We need the red light strip that runs along the top of a toy quadcopter's canopy and down its nose. Datum: centre plane x = 0, y rearward, z up from the floor.

The canopy is 1.2 mm thick. Its outer top is an arc of radius 390 with its crest at y −57, z 54, and falls by x²/220 to the sides. The nose is round about a vertical axis at y −37.5: radius 39 at z 39, straight to 37.7 at z 50.6, then an arc through 34.5 at z 53 to 29 at z 55.2.

The slot is 3.6 wide, from a round end at y −24.2 forward and down the nose to z 43.1. Red lamps sit on a board whose top is at z 47.3. Behind the nose wall, another lens leaves a gap 4.6 wide above z 42.7. On top, stay within 4 mm of the centre plane. Outdoor use, handling loads only, 100,000 a year.

The strip has to fill a slot that bends from the roof down the nose, pass light and sit flush. I mould it in red PC. It lies on its side in the mould, parted on the centre plane, because the bend then draws freely.

The band is 3.4 mm wide, which leaves 0.1 mm a side in the slot, and its outer face follows the canopy's own surface. Under the roof it widens to a 5.8 mm flange, 1.1 mm thick, with 0.05 mm left for the bond. The flange overlaps the slot by 1.1 mm on each side, so the lens can't be pushed out through the canopy and the glue has a ledge.

Down the nose there is no flange, since the neighbouring lens leaves only 4.6 mm. There the band alone fills the slot and reaches 2.35 mm in from the outer face. It stops at z 43.2.

The model, in CadQuery:

```python
"""Spine lens."""

import math
import cadquery as cq

WALL = 1.2
DRAFT = 1
SEAM = 0.05  # bond line
CROWN_Y, CROWN_Z, CROWN_ALONG_R, CROWN_ACROSS_R = -57, 54, 390, 110
NOSE_R, NOSE_CENTRE_Y, NOSE_SEAM_Z = 39, -37.5, 39
BROW = [(37.7, 50.6), (34.5, 53), (29, 55.2)]  # radius and height of the nose's upper edge
WING = [(19, -80), (25, -65.3), (27.6, -21), (15, -9.5)]  # plan of the wide front part, at its seam
WING_LEANS = [4, 16, 6]
WING_SEAM_Z = 43.2
FACET = [(14, -69, 52.8), (22.8, -66.5, 50), (25, -26, 49.6)]
TAIL_Y, TAIL_LEAN = 45.5, 11
BACK = [(18.6, -30), (18.6, 10), (17.8, TAIL_Y)]
BACK_CHAMFER_X, BACK_CHAMFER_RISE = 18, 1.15
BACK_CHAMFER = [(-32, 47.6), (15, 42.8), (48, 32.8)]  # its lower edge, seen from the side
DECK_Z = 17.9
SPINE_W, SPINE_END_Y, SPINE_FOOT_Z, SPINE_FLANGE_W = 3.4, -24.5, 43.2, 5.8
LENS_T = 1.1


def slope(degrees):
    return math.tan(math.radians(degrees))


def both_sides(half):
    return half + [(-x, y) for x, y in reversed(half)]


def inward(points, by):
    """An anticlockwise polygon with its sides moved in, by one distance for each side."""
    lines = []
    for (x0, y0), (x1, y1), step in zip(points, points[1:] + points[:1], by):
        length = math.hypot(x1 - x0, y1 - y0)
        a, b = (y0 - y1) / length, (x1 - x0) / length
        lines.append((a, b, a * x0 + b * y0 + step))
    return [
        ((c0 * b1 - c1 * b0) / (a0 * b1 - a1 * b0), (a0 * c1 - a1 * c0) / (a0 * b1 - a1 * b0))
        for (a0, b0, c0), (a1, b1, c1) in zip(lines[-1:] + lines, lines)
    ]


def stacked(*levels):
    """A faceted solid through polygons with parallel sides, each given as (z, points)."""
    rings = [[(x, y, z) for x, y in points] for z, points in levels]
    facets = [
        (low[k - 1], low[k], high[k], high[k - 1])
        for low, high in zip(rings, rings[1:])
        for k in range(len(low))
    ]
    faces = [
        cq.Face.makeFromWires(cq.Wire.makePolygon([cq.Vector(*p) for p in corners], close=True))
        for corners in (rings[0], rings[-1], *facets)
    ]
    return cq.Workplane(obj=cq.Solid.makeSolid(cq.Shell.makeShell(faces)))


def leaning(points, at, z0, z1, leans, inset=0):
    """A prism from z0 to z1 that has the given outline at the height `at`; positive leans narrow it upward."""
    return stacked(*[
        (z, inward(points, [inset / math.cos(math.radians(a)) + (z - at) * slope(a) for a in leans]))
        for z in (z0, z1)
    ])


def plane_through(points, inset):
    a, b, c = [cq.Vector(*p) for p in points]
    normal = (b - a).cross(c - a).normalized()
    normal = normal if normal.z > 0 else normal * -1
    return cq.Plane(origin=a - normal * inset, xDir=cq.Vector(0, 1, 0).cross(normal), normal=normal)


def crown(inset):
    """All under the canopy's double-curved top."""
    axis_z = CROWN_Z - CROWN_ALONG_R
    half, top, radius = 36, CROWN_Z - inset, CROWN_ACROSS_R - inset
    edge = top - half**2 / (2 * radius)
    return (
        cq.Workplane("XZ", origin=(0, CROWN_Y, 0))
        .moveTo(-half, edge)
        .bezier([(-half, edge), (0, 2 * top - edge), (half, edge)])
        .lineTo(half, 0)
        .lineTo(-half, 0)
        .close()
        .revolve(24, (0, axis_z), (1, axis_z))
        .rotate((0, CROWN_Y, axis_z), (1, CROWN_Y, axis_z), -19)
    )


def canopy_nose(inset):
    """All ahead of the round nose, whose profile is a line and the arc of a brow."""
    lean, low, far = (NOSE_R - BROW[0][0]) / (BROW[0][1] - NOSE_SEAM_Z), 28, 60
    brow = [
        (r - inset * share, z - inset * drop)
        for (r, z), share, drop in zip(BROW, (0.95, 0.5, 0.3), (0.55, 0.87, 0.95))
    ]
    return (
        cq.Workplane("XZ", origin=(0, NOSE_CENTRE_Y, 0))
        .moveTo(*brow[2])
        .lineTo(brow[2][0], far)
        .lineTo(far, far)
        .lineTo(far, low)
        .lineTo(NOSE_R - inset + (NOSE_SEAM_Z - low) * lean, low)
        .lineTo(*brow[0])
        .threePointArc(brow[1], brow[2])
        .close()
        .revolve(110, (0, 0), (0, 1))
        .rotate((0, NOSE_CENTRE_Y, 0), (0, NOSE_CENTRE_Y, 1), -145)
    )


def back_chamfer(inset):
    """The bevel along the upper edge of the narrow back."""
    drop = inset * math.hypot(1, BACK_CHAMFER_RISE)
    edge = [(y, z - drop - 4 * BACK_CHAMFER_RISE) for y, z in BACK_CHAMFER]
    outline = (
        cq.Workplane("YZ", origin=(BACK_CHAMFER_X + 4, 0, 0))
        .moveTo(*edge[0])
        .threePointArc(edge[1], edge[2])
        .lineTo(edge[2][0], 70)
        .lineTo(edge[0][0], 70)
        .close()
    )
    way = cq.Vector(-1, 0, BACK_CHAMFER_RISE)
    return cq.Workplane(obj=cq.Solid.extrudeLinear(outline.val(), [], way * 16))


def canopy_skin(inset):
    """The canopy's wing and back as one solid, with its faces moved in by inset."""
    low, high = DECK_Z - 2, CROWN_Z + 2
    wing_leans = [*WING_LEANS, 0, *WING_LEANS[::-1], 0]
    wing = leaning(both_sides(WING), WING_SEAM_Z, NOSE_SEAM_Z - 3, high, wing_leans, inset)
    wing = wing.cut(canopy_nose(inset))
    for facet in (FACET, [(-x, y, z) for x, y, z in FACET]):
        wing = wing.cut(cq.Workplane(plane_through(facet, inset)).rect(300, 300).extrude(100))
    bevel = back_chamfer(inset)
    return (
        leaning(both_sides(BACK), DECK_Z, low, high + 2, [DRAFT, DRAFT, TAIL_LEAN, DRAFT, DRAFT, 0], inset)
        .cut(bevel)
        .cut(bevel.mirror("YZ"))
        .union(wing)
        .intersect(crown(inset))
    )


def spine_band(width, end, foot):
    centre_y = end - width / 2
    return (
        cq.Workplane("XY", origin=(0, 0, foot))
        .moveTo(-width / 2, centre_y - 60)
        .lineTo(width / 2, centre_y - 60)
        .lineTo(width / 2, centre_y)
        .threePointArc((0, end), (-width / 2, centre_y))
        .close()
        .extrude(CROWN_Z + 3 - foot)
    )


def make_spine_lens():
    flange_y0, flange_y1 = NOSE_CENTRE_Y - BROW[1][0] + 2, SPINE_END_Y + 1.5
    flange = (
        cq.Workplane("XY", origin=(-SPINE_FLANGE_W / 2, flange_y0, SPINE_FOOT_Z))
        .box(SPINE_FLANGE_W, flange_y1 - flange_y0, CROWN_Z - SPINE_FOOT_Z, centered=False)
        .intersect(canopy_skin(WALL + SEAM))
    )
    return (
        spine_band(SPINE_W, SPINE_END_Y, SPINE_FOOT_Z)
        .intersect(canopy_skin(0))
        .union(flange)
        .cut(canopy_skin(WALL + SEAM + LENS_T))
    )


result = make_spine_lens()
```
